- Closes the middle of a long steel tray under a table top, so that the tray resists twisting.
- Datum: tray centre; heights from the wood's underside.
- Tray: 4 mm steel, 110 mm wide outside and 102 mm inside. In this stretch its wall tops lie 6 mm below the wood, 30 mm above the tray's underside.
- Ends: two cross tubes, their near faces at ±280 mm.
- Four M8 cap screws, heads 13 mm across, at ±65 mm along and ±33 mm across. They are driven from above after the tray is closed.
- At the centre a small sprocket with its chain, 40 mm across, must be reachable when the chain is laid on. The chain's top is 17.6 mm below the wood.
- Load: 140 Nm of twist.
- Indoors, hidden. 300 a year.

An open tray twists easily; the same tray with a fourth wall is a closed tube. By the plain torsion formulas it becomes about 140 times stiffer. The lid only has to carry shear: 140,000/(2 x 3130 mm²) = 22 N/mm, or 7.5 MPa in 3 mm sheet.

It is laser-cut mild steel, welded to the tray and the cross tubes and powder coated with them. The length of 560 mm fills the space between the tubes. The width of 105 mm overlaps each wall by 1.5 mm and leaves 2.5 mm of wall top as a ledge for the weld. The lid's upper face is 3 mm below the wood, which leaves room for the beads.

Four 16 mm holes let the screw heads through. A 56 mm hole in the middle gives access to the sprocket. All the holes are near the centre, and the long stretches on each side stay whole.

The part in FreeCAD (millimetres):

```python
"""Beam lid. Welded on the walls between the cross tubes, it makes a box of the tray.

Z = 0 is the lid's underside, 6 mm below the wood; Z points up.
"""

import FreeCAD as App
import Part
from FreeCAD import Vector

BOX_W = 40
CROSS_X = 300
LID_W = 105
LID_T = 3
LID_HOLE = 56
LID_BOLT_HOLE = 16
BOLT_X = 65
BOLT_Y = 33
BOLTS = [(i * BOLT_X, j * BOLT_Y) for i in (-1, 1) for j in (-1, 1)]

length = 2 * CROSS_X - BOX_W
lid = Part.makeBox(length, LID_W, LID_T, Vector(-length / 2, -LID_W / 2, 0))

holes = [Part.makeCylinder(LID_HOLE / 2, LID_T + 2, Vector(0, 0, -1))]
for x, y in BOLTS:
    holes.append(Part.makeCylinder(LID_BOLT_HOLE / 2, LID_T + 2, Vector(x, y, -1)))

result = lid.cut(holes)
Part.show(result)
```
